- Hides the screw in the middle of a painted ring on the outer side of a robot's hip.
- The ring has a round recess, 34 across and 5 deep, with a 0.5 chamfer at its mouth.
- On the recess's floor, in the centre, sits an M3 button head, 5.7 across and 1.7 high.
- It must stay in while the leg swings and stamps, yet come out with a small screwdriver that does not touch the ring's paint.
- It may stand out of the ring by up to 2.
- 80 a year, indoors.

A screw of its own would show, and a plain press fit in a painted bore would scratch or work loose. I let an O-ring hold the cap.

The cap is 33.6 mm across, with a groove 2.4 mm wide and 30.5 mm at its root. In the 34 mm bore that leaves 1.75 mm for a 2 mm cord, which is squeezed by an eighth. It grips all round and forgives small errors of the print.

To get it out, a notch 5 mm wide opens at the rim and reaches 3 mm in from it, the inner 1.5 mm under the cap's face. The screwdriver's tip hooks under the face and pulls the cap out, without resting on the ring.

The underside is hollow, 3.7 mm deep, and so clears the screw's head. The face above it is 1.8 mm thick and stands 0.5 mm out of the ring. The notch's undercut and the groove are both simple to print in resin.

CAD program (FreeCAD, mm):

```python
"""Hip cap. Its face looks toward +z; the floor of the ring's recess is at z = 6.5."""

import FreeCAD as App
import Part
from FreeCAD import Vector

LEAD_IN = 0.5
RING_T = 8
RING_WEB = 3
COLLAR_T = 3.5
CAP_D = 34
CAP_SEAL, CAP_ROOT_D = (30, 2, 2.4), 30.5  # the O-ring that holds the cap, squeezed by an eighth: bore, cord and groove
CAP_NOTCH = (3, 5, 1.3)  # a screwdriver goes under the cap's face here: depth, width and height


def outline(corners, y=0):
    """A polygon of (x, z) corners, in the plane at y."""
    points = [Vector(x, y, z) for x, z in corners]
    return Part.Face(Part.makePolygon(points + points[:1]))


def span(size, middle=0):
    return (middle - size / 2, middle + size / 2)


def turned(profile):
    """Revolves a profile of (radius, height) about the z axis."""
    return outline(profile).revolve(Vector(0, 0, 0), Vector(0, 0, 1), 360)


RING_FACE = COLLAR_T + RING_T
CAP_SEAL_Z = COLLAR_T + RING_WEB + 1.9

r, root, floor, top, (low, high) = CAP_D / 2 - 0.2, CAP_ROOT_D / 2, COLLAR_T + RING_WEB, RING_FACE + LEAD_IN, span(CAP_SEAL[2], CAP_SEAL_Z)
depth, width, height = CAP_NOTCH
cap = turned([(0, top), (r - 0.8, top), (r, top - 0.8), (r, high), (root, high), (root, low), (r, low), (r, floor + 0.3), (r - 0.3, floor), (r - depth - 1.6, floor), (r - depth - 1.6, top - 1.8), (0, top - 1.8)])

# open above at the rim, and undercut behind that
notch = outline([(r + 1, top + 1), (r - depth / 2, top + 1), (r - depth / 2, high + height), (r - depth, high + height), (r - depth, high), (r + 1, high)], -width / 2)
cap = cap.cut(notch.extrude(Vector(0, width, 0))).removeSplitter()

result = cap
Part.show(result)
```
